In a robot arm's joint, a worm and its wheel run in fluid grease. This part closes one side of that bath and holds two bearings and an encoder's read head.

Heights are from the worm's plane, outward along the joint's axis:
- Housing: 56 mm bore, with a flat seat at 16 mm, which gets liquid sealant, and M3 threads at 33 mm radius, at -26, 90 and 206 degrees.
- Input shaft's bearing: 20 x 32 x 7, sealed, from 6 to 13 mm. Radial load below 100 N.
- Bearing of the encoder's rotor: 20 x 27 x 4, from 14.5 to 18.5 mm.
- Read head: two M2.5 screws 14 mm apart, on a line 22.5 mm from the axis towards the screw at 90 degrees, on a face at 18.5 mm.
- The worm, 22 mm across its tips, passes 33 mm from the axis.

The input shaft's bearing must run true to the housing's bore. The encoder's rotor is bonded on with 0.15 mm of room all round, so its bearing may lie a few hundredths off that axis. 80 a year.

Two bearings and a spigot on one axis make this a lathe part. The 55.99 mm spigot and the input bearing's seat are turned in one chucking, so the seat runs true to the spigot. The spigot is a close fit, with 0.005 mm all round in the 56 mm bore: at 55.94 mm it would have 0.06 mm of play, and the shaft might sit 0.03 mm off the housing's axis.

The worm decides the inner shape. A full-width spigot reaching down to the bearing's end, at 6 mm, would run into the worm's teeth. So the spigot ends at 11 mm and tapers to 42 mm across at the bottom. The cone clears the worm's tips by about 0.9 mm and still surrounds the bearing.

A shoulder of 25 mm bore keeps the two bearings 1.5 mm apart and bears only on their outer rings. The flange is 73 mm across and 2.5 mm thick, enough for three M3 screws under these light loads. The read head's threads run on into the thicker middle.

6061 is stiff enough. The holes follow on the mill.

The part in OpenSCAD (millimetres):

```openscad
// Encoder cap.

$fn = 192;

PITCH_M2_5 = 0.45;
CLEARANCE_M3 = 3.4;
LEAD_IN = 0.5;
REGISTER = 0.005;  // what the spigot's radius lacks of the housing's bore, which centres it
SEAT_GRIP = 0.02;
BEARING_6704 = [20, 27, 4, 22.3];  // bore, outside, width, inner ring
BEARING_6804 = [20, 32, 7, 23.8];
CAP_D = 73;
CAP_SEAT = 16;
CAP_FLOOR = 18.5;
CAP_SPIGOT_D = 56;
JOINT_BEARING_Z = 6;
READER_R = 22.5;
CAP_SCREW_R = 33;
CAP_SCREW_ANGLES = [-26, 90, 206];
EPS = 0.01;

function polar(radius, degrees) = radius * [cos(degrees), sin(degrees)];

function toward(here, other, distance) =
    here + (other - here) / norm(other - here) * distance;

function rz(corner) = [corner[0], corner[1]];

// The outline that a turned piece is revolved from: corners [r, z], or [r, z, chamfer].
module half_section(corners) {
    n = len(corners);
    polygon([
        for (k = [0 : n - 1])
            let (here = rz(corners[k]))
            each len(corners[k]) == 2
                ? [here]
                : [for (other = [corners[(k + n - 1) % n], corners[(k + 1) % n]])
                      toward(here, rz(other), corners[k][2])]
    ]);
}

// Holes down from the cap's face.
module drill(places, d, depth) {
    for (p = places)
        translate([p[0], p[1], CAP_FLOOR - depth])
            cylinder(d = d, h = depth + EPS);
}

// A blind thread, drilled three pitches deeper.
module tap(places, m, pitch, depth) {
    drill(places, m, depth);
    drill(places, m - pitch, depth + 3 * pitch);
}

function seat_d(bearing, grip = SEAT_GRIP) = bearing[1] - grip;

function reader_holes(radius) = [for (y = [-7, 7]) [y, radius]];

// An encoder cap from its face inward: the seat of the encoder rotor's bearing, and the shoulder between that and the input shaft's.
function cap_bore() =
    let (seat = seat_d(BEARING_6704, SEAT_GRIP / 2) / 2,
         floor_z = CAP_FLOOR - BEARING_6704[2])
    [[seat, CAP_FLOOR, 0.3], [seat, floor_z], [12.5, floor_z], [12.5, JOINT_BEARING_Z + 7]];

JOINT_CAP_SCREWS = [for (a = CAP_SCREW_ANGLES) polar(CAP_SCREW_R, a)];

seat = seat_d(BEARING_6804) / 2;
top = JOINT_BEARING_Z + 7;
spigot = CAP_SPIGOT_D / 2 - REGISTER;

module cap() {
    difference() {
        rotate_extrude()
            half_section(concat(cap_bore(), [
                [seat, top],
                [seat, JOINT_BEARING_Z, LEAD_IN],
                [21, JOINT_BEARING_Z],
                [spigot, JOINT_BEARING_Z + 5],
                [spigot, CAP_SEAT],
                [CAP_D / 2, CAP_SEAT, 0.3],
                [CAP_D / 2, CAP_FLOOR, 0.3]
            ]));
        drill(JOINT_CAP_SCREWS, CLEARANCE_M3, CAP_FLOOR - CAP_SEAT + EPS);
        tap(reader_holes(READER_R), 2.5, PITCH_M2_5, 5);
    }
}

cap();
```
